Background: two tubes and a solid shaft turn inside one another in a robot's elbow. This wheel drives the middle tube and also holds the rear bearing of the solid shaft.

From the rear face of that bearing, forward:
- Bearing 20 x 42 x 12, from 0 to 12 mm.
- Middle tube, 40.01 mm outside, begins at 14 mm; its key is 10 x 6 x 20, sunk 3.7 mm, from 15.5 mm on.
- Pinion: module 2, 50 straight teeth, from 0 to 16 mm, centre distance 105 mm.
- A larger wheel begins at 20 mm. It turns at another speed, and its bore of 59.95 mm is free up to 36 mm.
- Peak torque 31 N m, both ways; greased.
- Quantity: 200 a year.

The wheel has 55 teeth, which the centre distance fixes, and is 114 mm over the tips.

There is no room to put bearing and tube side by side outside the teeth, so the bearing goes under them. Its 42 mm seat is 12 mm deep from the rear. A lip 2 mm thick, with a 36 mm opening, stops the bearing on one side and the end of the tube on the other, so both find their places without spacers.

The hub reaches forward inside the larger wheel. At 56 mm it clears that bore by 2 mm all round and ends at 35 mm. It is bored to 39.96 mm, 0.05 mm tight on the tube, and 5.6 mm of wall remains over the keyway. The keyway runs straight through, so it also notches lip and bearing seat.

16MnCr5, turned, hobbed and case-hardened, suits teeth that reverse all day.

The part in build123d (millimetres):

```python
"""J5 wheel. z points forward; the rear face, 0 in the brief, lies at z = 46."""

import math
from typing import NamedTuple
from build123d import *

class Turned(NamedTuple):
    """(diameter, z) outside and inside, z rising; grooves: (diameter, z0, z1)."""
    outside: list
    inside: list = []
    grooves: list = []


class Key(NamedTuple):
    """A parallel key to DIN 6885, with the depths of its seats in shaft and hub."""
    wide: float
    high: float
    sunk: float
    room: float


LOW_KEY = Key(10, 6, 3.7, 2.4)


class Gear(NamedTuple):
    blank: Turned
    module: float
    teeth: int
    span: tuple
    bore: float
    key: Key = None

    @property
    def radius(self):
        return self.module * self.teeth / 2


def sign(way):
    return -1 if way[0] == "-" else 1


def spot(way, level, at=(0, 0)):
    """The point at `level` on an axis; `at` holds the other two coordinates in the order x, y, z."""
    u, v = at
    return Vector({"X": (level, u, v), "Y": (u, level, v), "Z": (u, v, level)}[way[-1]])


def along(way, level=0, at=(0, 0), spin=0):
    """Lays a piece's z along `way`."""
    plane = Plane(spot(way, level, at), x_dir=(0, 1, 0) if way[-1] == "X" else (1, 0, 0), z_dir=spot(way, sign(way)))
    return plane.location * Rot(0, 0, spin)


def across(axis, level):
    return {"X": Plane.YZ.offset(level), "Y": Plane.XZ.offset(-level), "Z": Plane.XY.offset(level)}[axis[-1]]


def polar(radius, angle, at=(0, 0)):
    return at[0] + radius * math.cos(math.radians(angle)), at[1] + radius * math.sin(math.radians(angle))


def stepped(start, *steps, lead=0.5, bore=False):
    """A turned contour from (diameter, end) steps, with every outer corner chamfered."""
    way, points = (-1 if bore else 1), []
    for k, (d, end) in enumerate(steps):
        free = [not 0 <= n < len(steps) or way * (d - steps[n][0]) > 4 * lead for n in (k - 1, k + 1)]
        points += [(d - way * 2 * lead, start), (d, start + lead)] if free[0] else [(d, start)]
        points += [(d, end - lead), (d - way * 2 * lead, end)] if free[1] else [(d, end)]
        start = end
    return points


def bored(start, *steps):
    return stepped(start, *steps, bore=True)


def outline(points):
    """A face through corners (u, v) or (u, v, radius)."""
    turns = []
    if sum(a[0] * b[1] - a[1] * b[0] for a, b in zip(points, points[1:] + points[:1])) < 0:
        points = points[::-1]
    for a, b, c in zip(points[-1:] + points[:-1], points, points[1:] + points[:1]):
        corner = Vector(b[:2])
        if len(b) < 3 or not b[2]:
            turns.append([corner])
            continue
        back, on = (Vector(a[:2]) - corner).normalized(), (Vector(c[:2]) - corner).normalized()
        half = math.radians(back.get_angle(on)) / 2
        leg = b[2] / math.tan(half)
        turns.append([corner + back * leg, corner + (back + on).normalized() * (b[2] / math.sin(half) - b[2]), corner + on * leg])
    edges = []
    for turn, following in zip(turns, turns[1:] + turns[:1]):
        edges += [Edge.make_three_point_arc(*turn)] if len(turn) == 3 else []
        edges += [Edge.make_line(turn[-1], following[0])] if (turn[-1] - following[0]).length > 1e-6 else []
    return Face(Wire(edges))


def oblong(u0, u1, v0, v1, radius=0):
    return outline([(u0, v0, radius), (u1, v0, radius), (u1, v1, radius), (u0, v1, radius)])


def slab(face, axis, start, end, taper=0, mode=Mode.ADD):
    """Extrudes a face along an axis; with a taper it narrows toward `end`."""
    plane = across(axis, start)
    length = spot(axis, end - start).dot(plane.z_dir)
    with BuildPart() as prism:
        extrude(face, abs(length), dir=(0, 0, 1), taper=taper)
    add(plane.location * (prism.part if length > 0 else prism.part.mirror(Plane.XY)), mode=mode)


def revolved(profile):
    return Solid.revolve(Plane.XZ * outline(profile), 360, Axis.Z)


def holes(*tables):
    for h in tables:
        r, core = (h.d if "tap" in h.kind or "ream" in h.kind else h.drill) / 2, h.drill / 2
        mouth = [(h.counterbore / 2, 0), (h.counterbore / 2, -h.sink), (r, -h.sink)] if h.sink else [(r, 0)]
        foot = [(core, -h.depth), (core, -h.drill_depth), (0, -h.drill_depth - 0.6 * core * (h.drill <= 25))] if h.drill_depth > h.depth else [(0, -h.depth)]
        tool = revolved([(0, 0), *mouth, (r, -h.depth), *foot])
        add([along(h.way, h.level, at) * tool for at in h.at], mode=Mode.SUBTRACT)


def lathed(shape):
    core = shape.inside or [(0, shape.outside[0][1]), (0, shape.outside[-1][1])]
    revolve(Plane.XZ * outline([(d / 2, z) for d, z in shape.outside + core[::-1]]), Axis.Z)
    for d, z0, z1 in shape.grooves:
        revolve(Plane.XZ * oblong(d / 2, d, z0, z1), Axis.Z, mode=Mode.SUBTRACT)


def keyway(bore, key, z0, z1):
    slab(oblong(0, bore / 2 + key.room, -key.wide / 2, key.wide / 2), "Z", z0, z1, mode=Mode.SUBTRACT)


BACKLASH = 0.05  # of the module, off each wheel


def teeth(gear):
    """Cuts the involute teeth, one of them on +x, and the keyway."""
    m, count, pitch_r = gear.module, gear.teeth, gear.radius
    pressure = math.radians(20)
    base, root, tip = pitch_r * math.cos(pressure), pitch_r - 1.25 * m, pitch_r + m + 0.2

    def gap(r):
        roll = math.acos(base / max(r, base))
        return math.degrees(math.pi / 2 / count + BACKLASH * m / 2 / pitch_r - math.tan(pressure) + pressure + math.tan(roll) - roll)

    low = max(base, root)
    flanks = [[polar(r, 180 / count + side * gap(r)) for r in (low, (0.6 * low + 0.4 * tip), tip)] for side in (-1, 1)]
    floor = [flanks[0][0], *([polar(root, 180 / count + side * 0.9 * gap(low)) for side in (-1, 1)] if low > root + 0.05 else []), flanks[1][0]]
    edges = [Edge.make_three_point_arc(*f) for f in flanks] + [Edge.make_line(a, b) for a, b in [*zip(floor, floor[1:]), *((f[2], polar(tip + 0.3, 180 / count)) for f in flanks)]]
    width = gear.span[1] - gear.span[0] + 0.2
    with PolarLocations(0, count):
        add(Solid.extrude(Pos(0, 0, gear.span[0] - 0.1) * Face(Wire(edges)), (0, 0, width)), mode=Mode.SUBTRACT)
    if gear.key:
        keyway(gear.bore, gear.key, gear.blank.outside[0][1], gear.blank.outside[-1][1])


def wheel(gear, *tables):
    with BuildPart() as part:
        lathed(gear.blank)
        teeth(gear)
        holes(*tables)
    return part.part


def spur(teeth_count, span, outside, inside, bore, key):
    return Gear(Turned(stepped(*outside), bored(*inside)), 2, teeth_count, span, bore, key)


J5_WHEEL = spur(55, (46, 62), (46, (114, 62), (56, 81)), (46, (42, 58), (36, 60), (39.96, 81)), 39.96, LOW_KEY)

result = wheel(J5_WHEEL)
```
